- Holds a ring heater in the underside of a hot stage that carries silicon wafers in a vacuum chamber.
- Datum: the stage's axis and its flat underside, 210 mm across, of 316L.
- The 115 g heater, 6.5 mm square in section and 150 mm in mean diameter, fills a groove flush with that underside. Its leads run to the centre in a slot and turn down there; they need an opening 22 mm across.
- The stage's M4 threads: six on a 172 mm circle from 0°, one 24 mm out at 90°, shared with a sensor's 1 mm tab.
- Three M4 screws on a 90 mm circle from 90° pass down from the stage into the chamber's floor, 9 mm below. Sleeves 8 mm across, cut to suit, fill the remaining height.
- Stage at up to 450 °C, below 0.01 mbar, with trimethylaluminium and water vapour.
- 30 a year.

In vacuum a heater that sags out of its groove loses contact and heats the stage mostly by radiation. This plate closes the groove from below and keeps the ring in it.

It is a flat disc of 2 mm 316L, 184 mm across, cut by laser and passivated. That is the stage's own steel, so both grow alike. If the plate runs 50 K hotter than the stage, its outer holes move 86 x 0.000017 x 50 = 0.07 mm, and the 4.5 mm holes leave the M4 screws 0.25 mm all round.

The six outer screws sit just outside the groove, whose edge is about 8 mm from their axes. The three stage screws clamp the plate inside the ring, between stage and sleeves.

The centre hole is 24 mm, which passes the leads where they bend down. At 2 mm the plate leaves 7 mm above the chamber's floor for screw heads and the sensor's tab.

CAD program (CadQuery, mm):

```python
"""Heater plate."""

import math
import cadquery as cq

STAGE_PCD = 90
HEATER_PLATE_D = 184
HEATER_PLATE_T = 2
HEATER_PLATE_PCD = 172
PROBE_SCREW_Y = 24
PIPE_BORE = 24
CLEAR = {3: 3.4, 4: 4.5, 5: 5.5, 6: 6.6, 8: 9}


def polar(radius, angle):
    return radius * math.cos(math.radians(angle)), radius * math.sin(math.radians(angle))


def circle(pcd, count, start=0):
    return [polar(pcd / 2, start + 360 * k / count) for k in range(count)]


STAGE_HOLES = circle(STAGE_PCD, 3, 90)
HEATER_PLATE_HOLES = [*circle(HEATER_PLATE_PCD, 6), (0, PROBE_SCREW_Y)]

result = (
    cq.Workplane("XY")
    .circle(HEATER_PLATE_D / 2)
    .circle(PIPE_BORE / 2)
    .extrude(-HEATER_PLATE_T)
    .pushPoints(HEATER_PLATE_HOLES + STAGE_HOLES)
    .circle(CLEAR[4] / 2)
    .cutBlind(-HEATER_PLATE_T)
)
```
